Under the nose of a small classroom robot, a sensor should look at the floor slightly ahead. This block turns the mounting face for it.

- Above: the flat underside of a 15 mm block, 22.5 mm over the floor. Its groove runs front to rear through the middle: mouth 3.0, round channel 4.0 centred 2.1 under the face. The piece slides in from the front, before a nose block closes that end of the groove, and holds by friction.
- Below: offer the same groove, 15 mm long, running across the robot, in a face turned 15° from level so that it looks down and forward.
- Keep at least 10 mm clear over the floor.
- Loads: a light sensor, and pupils' hands sliding it on and off.
- One per robot, 15,000 a year.

What limits this block is the plastic left between the groove below and the stud above. A round channel takes 4.1 mm. I make the front end 3.75 thick, and the 15° slope brings the rear to 7.7. In the middle, where the channel lies, the block is 5.7 thick, so about 1.6 mm remains over the groove. The lowest corner hangs 7.6 down and leaves 14.9 over the floor.

The stud is 4.1 across, 0.1 tight, and undercut on all four sides. It can therefore slide front to rear although the block's own groove runs across.

PA6 lets the groove's lips give a little when a stud is pushed in. The block is injection moulded, parted in its middle and pulled along the groove, so no side core is needed. The groove opens by 0.5° toward each end and grips only over its parallel middle.

The model, in FreeCAD:

```python
"""Wedge block."""

import math
import FreeCAD as App
import Part
from FreeCAD import Vector

GRID = 15
HALF = GRID / 2
DRAFT = 0.5
SLOPE = math.tan(math.radians(DRAFT))
EDGE_R = 0.4
LEAD_IN = 0.3
GROOVE_D, GROOVE_DEPTH = 4, 2.1      # round channel, and its centre under the face
GROOVE_MOUTH = 3
SEAT = 2.05                 # half length of the groove's parallel middle
TENON_GRIP = 0.1            # interference in the groove
TENON_NECK, TENON_H = 2.9, 2.6
WEDGE_ANGLE, WEDGE_THIN = 15, 3.75
Z = Vector(0, 0, 1)


def outline(*points):
    return Part.Face(Part.makePolygon([*points, points[0]]))


def rounded(points, height):
    """The outline with rounded corners at a height, drawn in by the draft. Points run anticlockwise."""
    r = EDGE_R - height * SLOPE
    arcs = []
    for i, p in enumerate(points):
        back = (points[i - 1] - p).normalize()
        ahead = (points[(i + 1) % len(points)] - p).normalize()
        centre = p + (back + ahead) * (EDGE_R / back.cross(ahead).Length) + Z * height
        before, after = Z.cross(back), ahead.cross(Z)
        middle = (before + after).normalize()
        arcs.append(Part.Arc(centre + before * r, centre + middle * r, centre + after * r))
    edges = []
    for i, arc in enumerate(arcs):
        edges.append(Part.LineSegment(arcs[i - 1].EndPoint, arc.StartPoint).toShape())
        edges.append(arc.toShape())
    return Part.Wire(edges)


def make_groove():
    """The undercut groove: parallel over its seat, opening by the draft to a lead-in at each open end."""
    more = (HALF - SEAT - LEAD_IN) * SLOPE
    mouth = [(SEAT, 0), (HALF - LEAD_IN, more), (HALF, more + LEAD_IN / 2), (HALF + 1, more + LEAD_IN / 2)]
    rows = [(-t, g) for t, g in mouth[::-1]] + mouth
    first, last = rows[0][0], rows[-1][0]
    channel = outline(
        Vector(0, -GROOVE_DEPTH, first),
        *[Vector(0, GROOVE_D / 2 + g - GROOVE_DEPTH, t) for t, g in rows],
        Vector(0, -GROOVE_DEPTH, last),
    ).revolve(Vector(0, -GROOVE_DEPTH, 0), Z, 360)
    lips = [(GROOVE_MOUTH / 2 + g, t) for t, g in rows]
    neck = outline(
        *[Vector(x, 1, t) for x, t in lips],
        *[Vector(-x, 1, t) for x, t in lips[::-1]],
    ).extrude(Vector(0, -1 - GROOVE_DEPTH, 0))
    return channel.fuse(neck)


def make_tenon():
    """Undercut on all four sides, so that it slides into a groove either way."""
    r = (GROOVE_D + TENON_GRIP) / 2
    neck = TENON_NECK / 2
    neck_y = GROOVE_DEPTH - math.sqrt(r**2 - neck**2)
    top = math.sqrt(r**2 - (TENON_H - GROOVE_DEPTH)**2)

    def at(x, y):
        return Vector(x, y, -GROOVE_D)

    profile = Part.Wire([
        Part.LineSegment(at(-neck, -0.3), at(neck, -0.3)).toShape(),
        Part.LineSegment(at(neck, -0.3), at(neck, neck_y)).toShape(),
        Part.Arc(at(neck, neck_y), at(r, GROOVE_DEPTH), at(top, TENON_H)).toShape(),
        Part.LineSegment(at(top, TENON_H), at(-top, TENON_H)).toShape(),
        Part.Arc(at(-top, TENON_H), at(-r, GROOVE_DEPTH), at(-neck, neck_y)).toShape(),
        Part.LineSegment(at(-neck, neck_y), at(-neck, -0.3)).toShape(),
    ])
    bar = Part.Face(profile).extrude(Z * (2 * GROOVE_D))
    return bar.common(bar.rotated(Vector(0, 0, 0), Vector(0, 1, 0), 90))


def make_wedge_block():
    """The tenon's face lies on y = 0; the grooved face is turned from it about an apex in front.
    Here y points up, x to the robot's rear and z across it."""
    apex = WEDGE_THIN / 2 / math.sin(math.radians(WEDGE_ANGLE / 2))
    turn = math.radians(WEDGE_ANGLE)

    def low(r):
        return Vector(r * math.cos(turn) - apex - HALF, -r * math.sin(turn), 0)

    side = [Vector(-HALF, 0, 0), low(apex), low(apex + GRID), Vector(HALF, 0, 0)]
    half = Part.makeLoft([rounded(side, 0), rounded(side, HALF)], True, True)
    block = half.fuse(half.mirror(Vector(0, 0, 0), Z))

    # the groove's y points out of the turned face, its z along the slide
    on_face = App.Placement(low(apex + HALF), App.Rotation(Z, 180 - WEDGE_ANGLE))
    block = block.cut(make_groove().transformed(on_face.toMatrix()))
    return block.fuse(make_tenon()).removeSplitter()


result = make_wedge_block()
Part.show(result)
```
